- One side of the fork that holds a track's front idler; two forks a machine, 600 cheeks a year.
- Datum: the idler's axle. An M12 bolt passes through it and clamps the axle between two cheeks, 60 mm apart. Axle and collars are 59 mm long together, so the bolt draws each cheek in by 0.5 mm.
- Behind, the cheek joins a cross plate 6 mm thick. The plate's rear face is 110 mm behind the axle, and it reaches from 3 to 49 mm above it.
- The fork slides back up to 40 mm over a horizontal beam, whose top is 1 mm above the axle. A slot in the beam lets the fork hang lower, but ends 142 mm behind the axle's forward position.
- The track's inner lugs pass 74 mm above and below the axle.
- Load on each cheek: 1.7 kN rearward and 0.5 kN upward at the axle.
- Mud, stones and water.

The beam decides the outline. Where the cheek reaches the cross plate, its lower edge lies 3 mm above the axle and clears the beam's top by 2 mm. Everything lower ends 86 mm behind the axle. After 40 mm of travel that point is at 126 mm, 16 short of the slot's end.

A flat plate does the rest: 6 mm S235, laser-cut, with a 22 mm radius round a 12.5 mm bolt hole. It stays well inside the track's lugs.

The highest stress is at the cross plate, where the section is 46 × 6 mm. The upward load gives 0.5 kN × 104 mm = 52 N m. The rearward load acts 26 mm below the section's middle and gives 44 N m the other way. Even when only one of them acts, over 2,116 mm³ and with the direct push, their stress stays under 30 MPa. The bolt adds more: it draws the cheek in by 0.5 mm and holds its eye flat, which bends the plate sideways with about 3 × 210,000 MPa × 6 mm × 0.5 mm / (104 mm)² = 175 MPa. Together that is about 200 MPa, below the 235 MPa at which S235 yields, and the bolt's share is steady. The straight rear end lies along the cross plate for a simple weld.

The part in FreeCAD (millimetres):

```python
"""Fork cheek."""

import math
import FreeCAD as App
import Part
from FreeCAD import Vector

SIDES = (-1, 1)  # lower, upper edge
CLEAR = {4: 4.5, 5: 5.5, 6: 6.6, 8: 9, 10: 11, 12: 12.5, 16: 17}
LUG = 6
IDLER_X = -338
IDLER_Z = 120
BEAM_TOP = 121
FORK_EYE_R = 22
FORK_BACK_X = -228
FORK_BACK_H = 46
GUIDE_TUBE = 50
FORK_Z = BEAM_TOP + GUIDE_TUBE / 2


def polar(r, angle):
    return Vector(r * math.cos(math.radians(angle)), 0, r * math.sin(math.radians(angle)))


def hull(*circles):
    """The outline round circles (x, z, r), listed counter-clockwise; r = 0 is a corner."""
    pairs = list(zip(circles, circles[1:] + circles[:1]))
    normals = [math.degrees(math.atan2(b[1] - a[1], b[0] - a[0]) - math.acos((a[2] - b[2]) / math.dist(a[:2], b[:2]))) for a, b in pairs]
    on = lambda circle, angle: Vector(circle[0], 0, circle[1]) + polar(circle[2], angle)
    edges = []
    for k, (a, b) in enumerate(pairs):
        if a[2]:
            edges.append(Part.Arc(on(a, normals[k - 1]), on(a, normals[k - 1] + (normals[k] - normals[k - 1]) % 360 / 2), on(a, normals[k])).toShape())
        edges.append(Part.LineSegment(on(a, normals[k]), on(b, normals[k])).toShape())
    return Part.Face(Part.Wire(edges))


x, low, high = FORK_BACK_X - IDLER_X, *(FORK_Z - IDLER_Z + k * FORK_BACK_H / 2 for k in SIDES)
profile = hull((0, 0, FORK_EYE_R), (x - 24, low, 0), (x, low, 0), (x, high, 0), (x - 24, high, 0))
cheek = profile.translated(Vector(0, -LUG / 2, 0)).extrude(Vector(0, LUG, 0))
cheek = cheek.cut(Part.makeCylinder(CLEAR[12] / 2, LUG, Vector(0, -LUG / 2, 0), Vector(0, 1, 0)))

result = cheek
Part.show(result)
```
